- Joins a servo motor to a grease-filled reducer on a moving robot arm.
- Datum: the reducer's rear face and axis.
- Reducer: 124 mm bore, four M6 threads on 144 mm at 0°, 90°, 180° and 270°. Round these, the heads of sixteen M6 case screws, 10 mm wide and 6 mm high, stand on the rear face on 175 mm, and leave 165 mm free.
- Motor, 5.8 kg, 115 mm square and 160 mm long: spigot 95 x 3 mm, four M8 screws on 130 mm at 45°, shaft 19 x 40 mm. A 30 mm gear sleeve on the shaft runs into the reducer.
- Grease must not reach the motor. It is filled and drained from outside, with the motor fitted.
- Peak motor torque: 14.4 Nm.
- The arm carries this part, so weight counts.
- 100 a year.

The gear meshes properly only if motor and reducer share an axis. Both spigot seats are therefore turned on one 6061-T6 body, 160 mm across and 47 mm long.

The length is a stack: 4 mm recess for the motor's spigot, 7 mm for a 30 x 42 lip seal on the sleeve, a 3 mm web and a 33 mm cavity. The cavity, 108 mm wide, saves about 0.7 kg. On the reducer's side, a 6 mm spigot has a groove for a 120 x 2 O-ring.

Four screws pass the full length to the reducer, with heads sunk 17 mm so that M6 x 40 will do. The M8 threads for the motor lie between them at 45°. Two M12 x 1.5 grease ports enter the cavity from the rim at 18° and 162°, clear of both sets of screws. Each has a flat 19 mm spot for a sealing ring.

The model, in CadQuery:

```python
"""Motor adapter."""

import math
import cadquery as cq

PITCH = {3: 0.5, 4: 0.7, 5: 0.8, 6: 1.0, 8: 1.25, 10: 1.5, 12: 1.75}
CORE = {3: 2.5, 4: 3.3, 5: 4.2, 6: 5.0, 8: 6.8, 10: 8.5, 12: 10.2}
CLEAR = {3: 3.4, 4: 4.5, 5: 5.5, 6: 6.6, 8: 9.0, 10: 11.0, 12: 13.5, 16: 18.0}
SINK = {3: 6.5, 5: 9.5, 6: 11.0, 8: 14.0, 10: 18.0}  # counterbores for ISO 4762 heads
SLIP = 0.04  # comes off a spigot
LEAD = 0.5  # lead-in chamfer
EDGE = 1.0  # chamfer of outside edges
TAP_RUN = 2  # pitches drilled beyond a thread


def polar(radius, angle):
    return (radius * math.cos(math.radians(angle)), radius * math.sin(math.radians(angle)))


RED_REAR_D = 124
ADAPTER_CIRCLE = 144
INPUT_SEAL_D = 42
SEAL_W = 7
SERVO_CIRCLE, SERVO_SCREW, SERVO_SPIGOT = 130, 8, 95
MOTOR_SEAT = 4  # depth of the recess for a motor's spigot
ADAPTER_D, ADAPTER_L, ADAPTER_SINK = 160, 47, 17
SPIGOT_L, CAVITY_D, CAVITY_DEPTH, SLEEVE_HOLE_D = 6, 108, 33, 34
GROOVE_D, GROOVE_W, GROOVE_Z = 120.8, 2.6, 1.7  # for O-ring 120 x 2
MOTOR_THREAD = {8: 17.5, 6: 12, 5: 12}
PLUG_ANGLES, PLUG_Z, PLUG_SPOT_D, PLUG_SPOT = (18, 162), -26, 19, 3.5
PLUG_M = 12
PLUG_CORE = 10.5
PLUG_THREAD = 15


def side(angle, distance, z=0.0):
    """A face that looks outward at that angle; its y runs along the piece's z."""
    return cq.Workplane(
        cq.Plane(
            origin=(*polar(distance, angle), z),
            xDir=(*polar(1, angle + 90), 0),
            normal=(*polar(1, angle), 0),
        )
    )


OUTER_R = ADAPTER_D / 2
SPIGOT_R = (RED_REAR_D - SLIP) / 2
CAVITY_R = CAVITY_D / 2
SEAL_R = INPUT_SEAL_D / 2
SEAT_R = SERVO_SPIGOT / 2
SEAT_Z = MOTOR_SEAT - ADAPTER_L

# Outlines of (radius, z)
SPIGOT_SECTION = [
    (SPIGOT_R, 0),
    (SPIGOT_R, GROOVE_Z),
    (GROOVE_D / 2, GROOVE_Z),
    (GROOVE_D / 2, GROOVE_Z + GROOVE_W),
    (SPIGOT_R, GROOVE_Z + GROOVE_W),
    (SPIGOT_R, SPIGOT_L - LEAD),
    (SPIGOT_R - LEAD, SPIGOT_L),
]
ADAPTER_OUTSIDE = [
    (OUTER_R - EDGE, -ADAPTER_L),
    (OUTER_R, EDGE - ADAPTER_L),
    (OUTER_R, -LEAD),
    (OUTER_R - LEAD, 0),
    *SPIGOT_SECTION,
]
ADAPTER_CAVITY = [
    (CAVITY_R + LEAD, SPIGOT_L),
    (CAVITY_R, SPIGOT_L - LEAD),
    (CAVITY_R, -CAVITY_DEPTH),
    (SLEEVE_HOLE_D / 2, -CAVITY_DEPTH),
]
ADAPTER_SEATS = [
    (SLEEVE_HOLE_D / 2, SEAT_Z + SEAL_W),
    (SEAL_R, SEAT_Z + SEAL_W),
    (SEAL_R, SEAT_Z + LEAD),
    (SEAL_R + LEAD, SEAT_Z),
    (SEAT_R, SEAT_Z),
    (SEAT_R, LEAD - ADAPTER_L),
    (SEAT_R + LEAD, -ADAPTER_L),
]
ADAPTER_SECTION = ADAPTER_OUTSIDE + ADAPTER_CAVITY + ADAPTER_SEATS

adapter = (
    cq.Workplane("XZ")
    .polyline(ADAPTER_SECTION)
    .close()
    .revolve(360, (0, 0, 0), (0, 1, 0))
)

# Threads for the motor's screws
adapter = (
    adapter.faces("<Z")
    .workplane(origin=(0, 0, 0))
    .polarArray(SERVO_CIRCLE / 2, 45, 360, 4)
    .cboreHole(
        CORE[SERVO_SCREW],
        SERVO_SCREW,
        MOTOR_THREAD[SERVO_SCREW],
        MOTOR_THREAD[SERVO_SCREW] + TAP_RUN * PITCH[SERVO_SCREW],
    )
)

# Counterbored holes for the adapter's own screws
adapter = (
    adapter.faces("<Z")
    .workplane(origin=(0, 0, 0))
    .polarArray(ADAPTER_CIRCLE / 2, 0, 360, 4)
    .cboreHole(CLEAR[6], SINK[6], ADAPTER_SINK)
)

# Spot-faced plug threads into the cavity
for angle in PLUG_ANGLES:
    face = side(angle, ADAPTER_D / 2, PLUG_Z)
    adapter = (
        adapter.copyWorkplane(face)
        .pushPoints([(0, 0)])
        .hole(PLUG_SPOT_D, PLUG_SPOT)
    )
    adapter = (
        adapter.copyWorkplane(face)
        .pushPoints([(0, 0)])
        .cboreHole(
            PLUG_CORE,
            PLUG_M,
            PLUG_SPOT + PLUG_THREAD,
            PLUG_SPOT + (ADAPTER_D - CAVITY_D) / 2,
        )
    )

result = adapter
```
